In a toy cannon this slide passes the spring's push to the dart. Safety rules say that the cannon must not fire a stick or a nail.

Datum: the resting dart's tail, Y backward along the bore, Z up (mm).

- The dart ends in a knob, Ø3.6 and 5 long, lying ahead of Y 0. Its tail may carry a small moulding scar.
- Pushed back 15, the dart is latched: a gate, 2.4 thick and 6.8 wide, then stands from Y 7.5 to 9.9 and is sprung upward by 0.8 in front of the knob. Pressed to fire, it goes down to 0.8 below the knob. It must latch on the knob only, never on this slide.
- The way forward is 6.8 wide and 4 high up to Y 12, where the slide must stop. Behind, a channel 6.8 wide and 6.8 high has side windows, 18 across and 2.4 high, for guidance over 15.5 of travel.
- The launch spring, Ø5.8, pushes from behind with up to 3.6 N.
- Runs dry or greased. 100,000 a year.

The rule against sticks shapes the nose. It is a fork, 6.4 mm wide, whose prongs reach 4.4 mm along both sides of the knob, so only the front 0.6 mm of the knob stands ahead of them. The prongs taper at about 27° above and 37° below. If the slide is pushed back without a dart, the gate rises ahead of the prongs, and their ramps push it down again as the spring drives forward. Nothing latches.

A nail needs more than prongs. The way is 4 mm high and the slide's body 3.6 mm, so a small nail's head between the prongs can hang 0.2 to 0.4 mm below them. Prongs alone would push the gate down only to their own underside, where it could catch the head, and the cannon could then fire the nail. So a skid under each prong, 1.2 mm wide, runs back to the collar and reaches from Z -1.8 down to Z -2.4. The head lies on the way's floor at Z -2, and the skids hold the gate 0.2 to 0.4 mm lower. Pressed to fire, the gate clears them by 0.2 mm. The slide goes in with its skids down; the other way up it jams.

The skids don't fit the plain way, and the floor must bear the head right up to the gate. This is asked of the designers of the pieces around the slide:

- Cannon's lower half: two grooves in the way's floor, 1.6 mm wide and down to Z -2.6, with the floor between them left at Z -2. The trigger spring's hole cuts that floor from Y 6.6 to 10.8, and a thin head could drop into it behind the gate. The hole must be formed from below and end at Z -6. The floor's edges need 45° bevels, 0.7 mm just ahead of the gate and 1.2 mm at Y 12, so that a head which dips behind them slides out again.
- Muzzle: the same grooves in its part of the way, above as well as below, since it fits either way up.
- Trigger and cannon's upper half: the gate is the lower edge of a window, and in a toy held upside down the head can catch on the upper edge. That edge needs a 45° bevel of 1.2 mm at its back, and the way's ceiling one of 0.7 mm just ahead of it.

The cannon with all these changes must then be tried with small nails, upright and upside down.

Acetal slides well in its channel and is moulded in one piece, parted along its axis. The gap between the prongs is 4 mm, for the 3.6 mm knob. A groove across the pushing face, 1.7 mm wide and 0.7 mm deep, clears the scar on the dart's tail.

At Y 12 a collar, 6 mm wide, 6.5 mm high and 1.3 mm thick, stops the slide and takes the spring. The grooves and the bevel would leave a round collar almost no seat below the way; the square one's corners keep about 1.6 mm² there. Wings on it, 9.2 mm across, run in the side windows and keep it from turning. Shallow pockets above and below thin the body to a 1.2 mm web.

CAD program (CadQuery, mm):

```python
"""Plunger. The dart's knob lies between its prongs, against the origin. Their ramps push the gate down from behind, so the gate can't latch the plunger,
nor a stick that has cocked it. The skids under them hold the gate below a nail's head that lies on the floor of the way."""

import math
import cadquery as cq

RIB = 1.1
DRAFT = 1.5
DART_L = 58
DART_TIP = -52
DART_KNOB_D = 3.6
DART_KNOB_L = 5
FORK = (6.4, DART_KNOB_L - 0.6)  # the plunger's nose: width, and length of its prongs
SKID = 0.6  # height of the skid under each prong
SCAR_RELIEF = (1.7, 0.7)  # in the plunger's face, for the moulding scar on the dart's tail: width, depth
PLUNGER_STOP = 18
PLUNGER_COLLAR = 1.3


def prism(width, y0, y1, z0, z1, radius):
    """A pocket with rounded corners from z0 up to z1, narrowing downward by the draft; it has its given size at z1."""
    inset = (z1 - z0) * math.tan(math.radians(DRAFT))
    bottom = cq.Sketch().rect(width - 2 * inset, y1 - y0 - 2 * inset).vertices().fillet(radius)
    top = cq.Sketch().rect(width, y1 - y0).vertices().fillet(radius)
    return (
        cq.Workplane("XY", origin=(0, (y0 + y1) / 2, z0))
        .placeSketch(bottom, top.moved(cq.Location(cq.Vector(0, 0, z1 - z0))))
        .loft(ruled=True)
    )


collar, r, (wide, prong) = PLUNGER_STOP - DART_TIP - DART_L, DART_KNOB_D / 2, FORK
plunger = (
    cq.Workplane("YZ")
    .polyline([(-prong, -0.45), (2.6 - prong, -r - SKID), (collar, -r - SKID), (collar, r), (2.6 - prong, r), (-prong, 0.45)])
    .close()
    .extrude(wide / 2, both=True)
)

# between the skids
plunger = plunger.cut(cq.Workplane("XY", origin=(0, (collar - prong) / 2, -r - SKID / 2)).box(DART_KNOB_D + 0.4, collar + prong, SKID))
plunger = plunger.cut(cq.Workplane("XY", origin=(0, -prong / 2, 0)).box(DART_KNOB_D + 0.4, prong, 2 * r))
plunger = plunger.cut(cq.Workplane("XY").box(SCAR_RELIEF[0], 2 * SCAR_RELIEF[1], 2 * r))

pocket = prism(3, SCAR_RELIEF[1] + RIB, collar - 1.2, 0.6, r + 0.1, 0.5)
plunger = plunger.cut(pocket).cut(pocket.mirror("XY"))

seat = cq.Workplane("XY", origin=(0, collar + PLUNGER_COLLAR / 2, 0))
plunger = plunger.union(seat.box(wide - 0.4, PLUNGER_COLLAR, wide + 0.1))  # its corners find a seat beside the bevel in the way's floor
plunger = plunger.union(seat.box(wide + 2.8, PLUNGER_COLLAR, 2, combine=False))

result = plunger
```
